- Carries a drone's fuel tank under its body, with a radar altimeter behind the tank.
- Datum: centre line, at the front cross bar; y runs aft.
- Two cross bars, 6 mm thick, stand on the part at y = 0 and y = 287, with M3 threads at x = ±68 (front) and x = ±42 (rear). The rear bar also has lugs that pass down at x = ±56 to ±70.
- Tank: 157 mm wide, its underside from y = 5 to y = 263 with edges rounded to 22 mm, which leaves a flat 113 mm wide; held down by a 20 mm strap round its length. Its outlet points down at x = 36, y = 155.
- Altimeter: hangs below on two M3 screws at x = ±18, y = 333; its lead comes from above.
- Full tank: 3.5 kg, or about 100 N in a hard landing.
- Fuel drips, mud, -20 to 40 °C. 100 a year.

This is a flat carrier with raised sides, so I cut it from 1.5 mm 5052 on the laser, bend up two rails and anodise it.

The tray is 164 mm wide, which leaves 2 mm on each side of the tank. The rails are 14 mm high and rise to 21 mm at the ends. Between the bars, 100 N spread over 287 mm bends them with 3.6 N m. The two rails alone, which have a row of 4.4 mm holes, then see 3,600 / 67 = 54 MPa, well under the sheet's yield.

The floor carries the tank across to the rails. Six windows lighten it, and the tank's outlet passes through one of them. The two strips left across the tray between them are 24 mm wide. The front one bears 88 of the tank's 258 mm, or 34 N, on the middle 113 mm of a 161 mm span. It sees 888 / 9 = 99 MPa, and 5052-H32 may yield from 160 MPa. With longer windows and a strip of only 12 mm, it would bear 32 N and see 836 / 4.5 = 186 MPa. Slots of 23 × 3 mm at the tank's ends take the strap. Notches at the rear clear the bar's lugs. Behind them a tongue 52 mm wide carries the altimeter, with two screw holes and a 10 mm opening for its lead. The bars are screwed on from below.

CAD program (build123d, mm):

```python
"""Cradle tray. Here y = 0 lies 155 mm behind the front cross bar, and z = 0 is the ground, 118 mm under the tray."""

from collections import namedtuple
from build123d import *

WINDOW_R = 8
STRAP_W, STRAP_T = 20, 1.2
GEAR_Y = 12
LEG_SPACING = 240
REAR_LEG_Y = GEAR_Y + LEG_SPACING / 2
TANK_FRONT = -150
TANK_HEEL = 108
TRAY_W, TRAY_Z, TRAY_T, TRAY_RAIL, TRAY_EAR = 164, 118, 1.5, 14, 21
TRAY_TOP = TRAY_Z + TRAY_T
BAR_T = 6
FRONT_BAR_Y = -155
POST_W = 14
REAR_LUG = (63, 97)
BAR_SCREWS_X = (68, 42)
HANGER_REAR = FRONT_BAR_Y - BAR_T / 2
RADAR_Y = 178
RADAR_PITCH = 36
Bore = namedtuple("Bore", "at out d depth kind")  # kind: through, blind, flat, tap, tap through, ream, seat, sunk
Z = Vector(0, 0, 1)


def bores(points, out, d, depth, kind="through"):
    return [Bore(Vector(p), Vector(out).normalized(), d, depth, kind) for p in points]


def pair(points, z=None):
    """The points, and their mirror images across the centre line."""
    return [(s * p[0], *p[1:], *(() if z is None else (z,))) for p in points for s in ((1, -1) if p[0] else (1,))]


def rounded(points, r):
    face = Face(Wire.make_polygon(points))
    face = face if face.normal_at().Z > 0 else Face(Wire.make_polygon(points[::-1]))
    return face.fillet_2d(r, face.vertices()) if r else face


def prism(face, plane, start, end):
    return Solid.extrude(plane.offset(start) * face, plane.z_dir * (end - start))


def windows(table, r=WINDOW_R):
    return [Pos(x, y) * rounded([(-w / 2, -h / 2), (w / 2, -h / 2), (w / 2, h / 2), (-w / 2, h / 2)], min(r, w / 2 - 0.2, h / 2 - 0.2)) for x, y, w, h in table]


TRAY_FRONT, TRAY_REAR = HANGER_REAR - 1, REAR_LEG_Y + BAR_T / 2
STRAP_ENDS = (TANK_FRONT - STRAP_T / 2, TANK_HEEL + STRAP_T / 2)
BAR_TAPS = {y: bores(pair([(x, y)], TRAY_TOP), -Z, 3, 7.5, "tap") for x, y in zip(BAR_SCREWS_X, (FRONT_BAR_Y, REAR_LEG_Y))}
RADAR_HOLES = bores(pair([(RADAR_PITCH / 2, RADAR_Y)], TRAY_TOP), Z, 3.4, TRAY_T)
RAIL_HOLES, RAIL_EYE, RAIL_SLOT = [TRAY_FRONT + 44, *range(-60, 100, 34), TRAY_REAR - 16], (TRAY_FRONT + 9, 9), (-82, 24)  # y; y and diameter; y and length


def tray_floor():
    """The tray from above, between its bends."""
    half = TRAY_W / 2 - 2 * TRAY_T
    with BuildSketch() as floor:
        Polygon((-half, TRAY_FRONT), (half, TRAY_FRONT), (half, TRAY_REAR), (-half, TRAY_REAR), align=None)
        with Locations((0, RADAR_Y - 24)):
            RectangleRounded(RADAR_PITCH + 16, 76, 12)
        # The 24 mm strips between the windows carry the tank across to the rails
        add(windows([*pair([(38, -88, 52, 80), (38, 0, 52, 48), (38, 73, 52, 50)]), (0, RADAR_Y, 10, 10), *((0, y + 0.9 * s, STRAP_W + 3, 3) for y, s in zip(STRAP_ENDS, (1, -1)))]), mode=Mode.SUBTRACT)
        with Locations(*pair([(REAR_LUG[0], TRAY_REAR)])):
            RectangleRounded(POST_W + 8, 2 * BAR_T + 4, 1.5, mode=Mode.SUBTRACT)
        with Locations(*((b.at.X, b.at.Y) for b in (*RADAR_HOLES, *BAR_TAPS[FRONT_BAR_Y], *BAR_TAPS[REAR_LEG_Y]))):
            Circle(1.7, mode=Mode.SUBTRACT)
    return floor.sketch.face()


def tray_rail():
    """A side rail from the side, from its bend upward."""
    front, rear, rail, ear = TRAY_FRONT, TRAY_REAR, TRAY_RAIL - 2 * TRAY_T, TRAY_EAR - 2 * TRAY_T
    with BuildSketch() as side:
        Polygon((front, 0), (rear, 0), (rear, ear), (rear - 26, ear), (rear - 36, rail), (front + 66, rail), (front + 56, ear), (front, ear), align=None)
        fillet(side.vertices().filter_by(lambda v: v.Y > 1), 3)
        with Locations(*((y, 6.5 if front + 66 < y < rear - 36 else 10) for y in RAIL_HOLES)):
            Circle(2.2, mode=Mode.SUBTRACT)
        with Locations((RAIL_EYE[0], ear / 2)):
            Circle(RAIL_EYE[1] / 2, mode=Mode.SUBTRACT)
        with Locations((RAIL_SLOT[0], 6.5)):
            SlotOverall(RAIL_SLOT[1], 3, mode=Mode.SUBTRACT)
    return side.sketch.face()


half = TRAY_W / 2
with BuildPart() as tray:
    add(prism(tray_floor(), Plane.XY, TRAY_Z, TRAY_TOP))
    for s in (1, -1):
        with BuildSketch(Plane.XZ.offset(-TRAY_FRONT)):
            with Locations((s * (half - 2 * TRAY_T), TRAY_Z + 2 * TRAY_T)):
                Circle(2 * TRAY_T)
                Circle(TRAY_T, mode=Mode.SUBTRACT)
                with Locations((s * TRAY_T, -TRAY_T)):
                    Rectangle(2 * TRAY_T, 2 * TRAY_T, mode=Mode.INTERSECT)
        extrude(amount=TRAY_FRONT - TRAY_REAR)
        add(prism(Pos(0, TRAY_Z + 2 * TRAY_T) * tray_rail(), Plane.YZ, s * half, s * (half - TRAY_T)))

result = tray.part
```
